- Housing and air manifold of a two-finger pneumatic escapement; 2,000 a year.
- Datum: centre of the finger-end face; x across, y away from the front, z toward the head.
- Two pistons with 8 mm seals at x ±10.2, y 1.4, sweeping z 38.6 to 56.0.
- Two finger shanks, 4.12 x 6.72 mm, at x ±4.35, y 0.7. They reach z 22.6 and slide 8.2 mm further in. Their lugs run out to x ±12.8, z 13.2 to 17.8, and join the piston rods.
- An interlock rocks in front of the fingers on a 3 mm pin at x 0, z 5. Fingers and interlock go in from the front.
- Each of two air supplies extends one piston and retracts the other. M3 fittings on the sides, near either end.
- M3 mounting screws in the finger end; front slots 3 x 2.2 mm for switches.
- Air 0.7 MPa, proof 1.05 MPa. Withdrawing against its queue, a finger presses its guide's mouth with 22 N.
- Room: 40 x 25 x 75 mm.

Most of this part is holes and pockets, so I start from an extruded 6063 profile, 34 x 20.8 mm, and mill and drill a 63.5 mm length. Hard anodising gives bores and finger slots a wearing skin. The bores are reamed to 8.03 mm, because coating and honing bring them back to 8 mm.

The slots are 4.2 x 6.8 mm, open to the front. Where the lugs need a window, the outer wall stays as a low rail, so a finger is guided past its lug. Wells beside the slots give the lugs their travel.

For the air, each side has a gallery behind the slots, with about 2 mm of metal between. A 2.5 mm drilling at 30 degrees links each head chamber to the foot of the opposite bore. It enters through the open cylinder, so no plug is needed. At proof pressure the 2.0 mm wall beside the 9.6 mm foot groove carries only 2.5 MPa. The mounting threads sit under the bores, in solid metal.

The model, in CadQuery:

```python
"""Body."""

import math
import cadquery as cq

WIDTH, THICK, LENGTH = 34, 20.8, 63.5
FRONT, BACK = -THICK / 2, THICK / 2
CORNER_R = 0.3
EDGE = 0.2  # broken edges
LEAD = 0.3  # lead-in chamfers
GROOVE_X = 8.25
SWITCH_W, SWITCH_DEEP, SWITCH_END = 3, 2.2, 35.7
SWITCH_R = 0.55  # corners at the closed end of a switch groove
FLUTE_W, FLUTE_FLOOR, FLUTE_DEEP = 3.2, 1.4, 0.9  # extruded grooves in the back
MOUNT_D, MOUNT_DEEP = 3, 6  # M3 mounting threads in the finger end
PITCH = {2: 0.4, 2.5: 0.45, 3: 0.5, 6: 0.5}  # ISO metric threads: M6 fine, the others coarse
CHIP_ROOM = 1.2  # drilled beyond a blind thread
COVER_L, COVER_T = 32, 2.8
STEP = FRONT + COVER_T
SCREW_PITCH_X, SCREW_PITCH_Z = 26.4, 24.6
SCREW_D = 2
SCREW_DEEP, SCREW_DRILLED = 3.9, 4.7
SCREWS = [(i * SCREW_PITCH_X / 2, COVER_L / 2 + k * SCREW_PITCH_Z / 2) for i, k in ((-1, -1), (1, -1), (1, 1), (-1, 1))]
BORE = 8
STROKE = 8
TRAVEL = STROKE + 0.2  # a piston also takes up the play of its neck in the fork, so that the finger makes the full stroke
BORE_X, BORE_Y = 10.2, 1.4
COAT_ROOM = 0.03  # bores are reamed this much over; hard anodising and honing to Ra 0.4 leave them at H8
RECESS_D, RECESS_FLOOR = 9.5, 60.7
CLIP_GROOVE_D, CLIP_GROOVE_W, CLIP_Z = 10, 0.7, 61.8
SEAT_D, SEAT_FLOOR = 8.6, 52.8  # cap seat; the piston seal passes port and crossover here untouched
RUNOUT_D, RUNOUT_Z, RUNOUT_W = 9.6, 34.3, 4  # groove at the foot of a bore: the hone runs out in it, and the air enters by it
GLAND_D, GLAND_Z, GLAND_LEAD = 7.5, 31.4, 0.2  # the gland's seat, its floor and its lead-in
GLAND_THREAD, GLAND_TAPPED = 6, 6.2  # M6 x 0.5, through into the well
SEAL_LEAD, SEAL_LEAD_ANGLE = 0.3, 30  # cones that the seals ride in on
SEAL_CONE = math.tan(math.radians(SEAL_LEAD_ANGLE))
SEAL_LEAD_L = SEAL_LEAD / SEAL_CONE
REAM_STOCK, REAM_SHORT = 0.15, 0.5  # a reamer takes this off the diameter, and stops this far above a floor
PORT_D, PORT_DEEP, PORT_Y = 3, 5, 6.2  # M3 x 0.5 ports, their depth
PORT_LOW, PORT_HIGH = 7, 57.3
GALLERY_X, GALLERY_Y = 4.35, 7.7
GALLERY_TOP_D, GALLERY_LOW_D, GALLERY_MEET = 2.3, 3.2, 37  # drilled from both ends
PLUG_D, PLUG_L, PLUG_SUNK = 2.5, 3, 0.3
BALL_SEAT_D = 3.47
BALL_SEAT_DEEP = 2.8
WAY_D, WAY_APART = 2.5, 3.6  # crossover drillings, each from a cap seat to the foot of the other bore
WAY_Z, SLANT, SLANT_L = 55.6, 30, 23.5  # where they leave the seat's wall, their angle to the bores, their length
WAY_PILOT = 4  # a drilling's slanted mouth lies within this of its start
FINGER_X = 4.35
FINGER_Y = 0.7
SLOT_W, SLOT_T = 4.2, 6.8
SLOT_FRONT = FINGER_Y - SLOT_T / 2
FINGER_TOP = 22.6
LUG_TOP = 17.8
LUG_R = 1.6
RAIL_Y, RAIL_GAP = 2.5, 0.15  # a slot's outer wall runs on behind the lug as a rail
LUG_BACK = RAIL_Y - RAIL_GAP
END_GAP = 0.4  # over the lug and the tail of a withdrawn finger
ROOM_TOP, SLOT_TOP = LUG_TOP + TRAVEL + END_GAP, FINGER_TOP + TRAVEL + END_GAP
ROOM_W, ROOM_LOW, ROOM_R = 31.4, 6.2, 3.2  # cam chamber
WELL_X, WELL_LOW, WELL_FLOOR = 7.8, 9.8, 8.5  # wells in which the lugs travel
SLOT_R, RIB_TOP, RIB_R, SLOT_LEAD_END = 1.6, 27.6, 0.5, 23
HOLLOW_X, HOLLOW_D, HOLLOW_DEEP = 3, 4, 23  # blind holes in the chamber's end wall lighten the head
HOLLOW_WALL = 0.8  # left under the cover's seat
HOLLOW_Y = STEP + HOLLOW_WALL + HOLLOW_D / 2
PLATE_W = 20
PIN_L = 9.8
PIVOT_D, PIVOT_L, PIVOT_Z = 3, 12, 5
PIN_END = LUG_BACK - PIN_L
PIVOT_SEAT = PIN_END + PIVOT_L - SLOT_FRONT
PIN_PLAY = 0.03  # the pivot is bought at size, so the play is in the holes
PIVOT_HOLE = PIVOT_D + PIN_PLAY  # the pivot is bonded in, so the rib between the fingers keeps its width
SIDES = (-1, 1)


def facing(y):
    """Workplane at depth y, seen from the cover: x across, z up."""
    return cq.Workplane("XZ", origin=(0, y, 0))


def pocket(front, back, x, z, r):
    """A block with rounded corners between two depths; x and z are (low, high) pairs."""
    return (
        facing(front)
        .center(sum(x) / 2, sum(z) / 2)
        .rect(x[1] - x[0], z[1] - z[0])
        .extrude(front - back)
        .edges("|Y")
        .fillet(r)
    )


def turned(*profile):
    """A solid of revolution about z through (diameter, z) points."""
    return cq.Workplane("XZ").polyline([(d / 2, z) for d, z in profile]).close().revolve(360, (0, 0, 0), (0, 1, 0))


def drilling(*steps, lead=0.0, point=140):
    """A stepped hole down from z = 0: (diameter, depth) pairs, a chamfered mouth and the drill's point."""
    mouth = steps[0][0]
    profile, top = [(0, 0)] + [(mouth + 2 * lead, 0)] * bool(lead), lead
    for d, depth in steps:
        profile += [(d, -top), (d, -depth)]
        top = depth
    return turned(*profile, (0, -top - d / 2 / math.tan(math.radians(point / 2))))


def tapped(d, depth, drilled=None):
    """A blind thread with its core hole."""
    return drilling((d, depth), (d - PITCH[d], drilled or depth + CHIP_ROOM), lead=EDGE / 2)


def pin_seat(d, reamed, depth, drilled, lead=LEAD):
    """A hole for a pin of diameter d, which stops where the reaming ends."""
    return drilling((reamed, depth), (d - REAM_STOCK, drilled), lead=lead)


def placed(hole, point, outward):
    """A hole with its mouth at a point, facing outward."""
    return cq.Workplane(obj=hole.val().moved(cq.Plane(origin=point, normal=outward).location))


def slanted_way(side):
    """Start and direction of the drilling from the cap seat on that side to the foot of the other bore."""
    wall = BORE_X - math.sqrt(SEAT_D ** 2 - WAY_APART ** 2) / 2
    slant = math.radians(SLANT)
    return cq.Vector(side * wall, BORE_Y + side * WAY_APART / 2, WAY_Z), cq.Vector(-side * math.sin(slant), 0, -math.cos(slant))


bore, seat, drilled = BORE + COAT_ROOM, GLAND_D + COAT_ROOM, GLAND_D - REAM_STOCK
cylinder = turned(
    (0, LENGTH), (RECESS_D + 2 * EDGE, LENGTH), (RECESS_D, LENGTH - EDGE),
    (RECESS_D, CLIP_Z + CLIP_GROOVE_W), (CLIP_GROOVE_D, CLIP_Z + CLIP_GROOVE_W), (CLIP_GROOVE_D, CLIP_Z), (RECESS_D, CLIP_Z),
    (RECESS_D, RECESS_FLOOR), (SEAT_D + 2 * SEAL_LEAD, RECESS_FLOOR), (SEAT_D, RECESS_FLOOR - SEAL_LEAD_L),
    (SEAT_D, SEAT_FLOOR), (bore, SEAT_FLOOR - SEAL_LEAD_L),
    (bore, RUNOUT_Z + RUNOUT_W), (RUNOUT_D, RUNOUT_Z + RUNOUT_W), (RUNOUT_D, RUNOUT_Z),
    (seat + 2 * GLAND_LEAD, RUNOUT_Z), (seat, RUNOUT_Z - GLAND_LEAD / SEAL_CONE),
    (seat, GLAND_Z + REAM_SHORT), (drilled, GLAND_Z + REAM_SHORT), (drilled, GLAND_Z), (0, GLAND_Z))
gland_thread = drilling((GLAND_THREAD, GLAND_TAPPED), (GLAND_THREAD - PITCH[GLAND_THREAD], GLAND_TAPPED + CHIP_ROOM))

# The extruded profile
body = cq.Workplane("XY").box(WIDTH, THICK, LENGTH, centered=(True, True, False)).edges("|Z").fillet(CORNER_R)
for side in SIDES:
    flute = (
        cq.Workplane("XY", origin=(side * GROOVE_X, BACK, 0))
        .polyline([(-FLUTE_W / 2, 0), (-FLUTE_FLOOR / 2, -FLUTE_DEEP), (FLUTE_FLOOR / 2, -FLUTE_DEEP), (FLUTE_W / 2, 0)])
        .close()
        .extrude(LENGTH)
    )
    body = body.cut(flute)

# Switch grooves and the cover's step
for side in SIDES:
    x = side * GROOVE_X
    body = body.cut(pocket(FRONT, FRONT + SWITCH_DEEP, (x - SWITCH_W / 2, x + SWITCH_W / 2), (SWITCH_END, SWITCH_END + LENGTH), SWITCH_R))
body = body.cut(facing(FRONT).center(0, COVER_L / 2).rect(WIDTH, COVER_L).extrude(-COVER_T))


def broken(edge):
    """Whether an edge belongs to the head's end face or to the rim of a switch groove."""
    c = edge.Center()
    rim = abs(c.y - FRONT) < 1e-4 and abs(abs(c.x) - GROOVE_X) < SWITCH_W and c.z < LENGTH - 1
    return rim or abs(c.z - LENGTH) < 1e-4


body = body.edges().filter(broken).chamfer(EDGE)

# Cam chamber, with the notch that takes the guide plate
body = body.cut(pocket(STEP, SLOT_FRONT, (-ROOM_W / 2, ROOM_W / 2), (ROOM_LOW, ROOM_TOP), ROOM_R))
body = body.cut(pocket(STEP, SLOT_FRONT, (-PLATE_W / 2, PLATE_W / 2), (-SLOT_TOP, SLOT_TOP), ROOM_R))

# Finger slots on both sides of the rib
rib, wall = FINGER_X - SLOT_W / 2, FINGER_X + SLOT_W / 2
slots = pocket(SLOT_FRONT, SLOT_FRONT + SLOT_T, (-wall, wall), (-SLOT_TOP, SLOT_TOP), SLOT_R)
slots = slots.cut(pocket(SLOT_FRONT, SLOT_FRONT + SLOT_T, (-rib, rib), (-RIB_TOP, RIB_TOP), RIB_R))
body = body.cut(slots)

# Windows for the lugs, down to the rails, and the wells beyond them
window = (
    facing(SLOT_FRONT)
    .polyline([
        (FINGER_X, WELL_LOW), (ROOM_W / 2 - ROOM_R, WELL_LOW), (ROOM_W / 2 - ROOM_R, ROOM_TOP),
        (wall, ROOM_TOP), (wall, SLOT_TOP - SLOT_R), (FINGER_X, SLOT_TOP - SLOT_R),
    ])
    .close()
    .extrude(SLOT_FRONT - RAIL_Y)
    .edges("|Y")
    .edges(cq.selectors.NearestToPointSelector((wall, (SLOT_FRONT + RAIL_Y) / 2, ROOM_TOP)))
    .fillet(LUG_R)
)
well = pocket(SLOT_FRONT, WELL_FLOOR, (WELL_X, ROOM_W / 2), (WELL_LOW, ROOM_TOP), ROOM_R)
for tool in (window, well):
    body = body.cut(tool).cut(tool.mirror("YZ"))

for side in SIDES:
    slot_lead = (
        cq.Workplane("ZX", origin=(side * FINGER_X, SLOT_FRONT, 0))
        .slot2D(2 * SLOT_LEAD_END + SLOT_W + 2 * LEAD, SLOT_W + 2 * LEAD)
        .extrude(2 * LEAD, taper=45)
    )
    body = body.cut(slot_lead)

pivot_hole = pin_seat(PIVOT_D, PIVOT_HOLE, PIVOT_SEAT, PIVOT_SEAT + CHIP_ROOM, EDGE)
body = body.cut(placed(pivot_hole, (0, SLOT_FRONT, PIVOT_Z), (0, -1, 0)))
for x, z in SCREWS:
    body = body.cut(placed(tapped(SCREW_D, SCREW_DEEP, SCREW_DRILLED), (x, STEP, z), (0, -1, 0)))

for side in SIDES:
    body = body.cut(cylinder.translate((side * BORE_X, BORE_Y, 0)))
    body = body.cut(gland_thread.translate((side * BORE_X, BORE_Y, GLAND_Z)))
    body = body.cut(placed(tapped(MOUNT_D, MOUNT_DEEP), (side * BORE_X, BORE_Y, 0), (0, 0, -1)))
    hollow = drilling((HOLLOW_D, HOLLOW_DEEP), point=118)
    body = body.cut(placed(hollow, (side * HOLLOW_X, HOLLOW_Y, SLOT_TOP), (0, 0, -1)))
    # Gallery, with a plug seat at the head and a ball seat at the finger end
    gallery_top = drilling((PLUG_D, PLUG_SUNK + PLUG_L), (GALLERY_TOP_D, LENGTH - GALLERY_MEET), lead=EDGE / 2)
    body = body.cut(gallery_top.translate((side * GALLERY_X, GALLERY_Y, LENGTH)))
    gallery_low = drilling((BALL_SEAT_D, BALL_SEAT_DEEP), (GALLERY_LOW_D, GALLERY_MEET), lead=EDGE)
    body = body.cut(placed(gallery_low, (side * GALLERY_X, GALLERY_Y, 0), (0, 0, -1)))
    # Both ports of a side run into its gallery; the upper one opens the head chamber on its way
    for z in (PORT_LOW, PORT_HIGH):
        port = tapped(PORT_D, PORT_DEEP, WIDTH / 2 - GALLERY_X)
        body = body.cut(placed(port, (side * WIDTH / 2, PORT_Y, z), (side, 0, 0)))
    # Crossover: from this head chamber to the rod side of the other piston
    start, way = slanted_way(side)
    crossover = drilling((WAY_D, WAY_PILOT + SLANT_L), point=118)
    body = body.cut(placed(crossover, start - way * WAY_PILOT, way * -1))

result = body
```
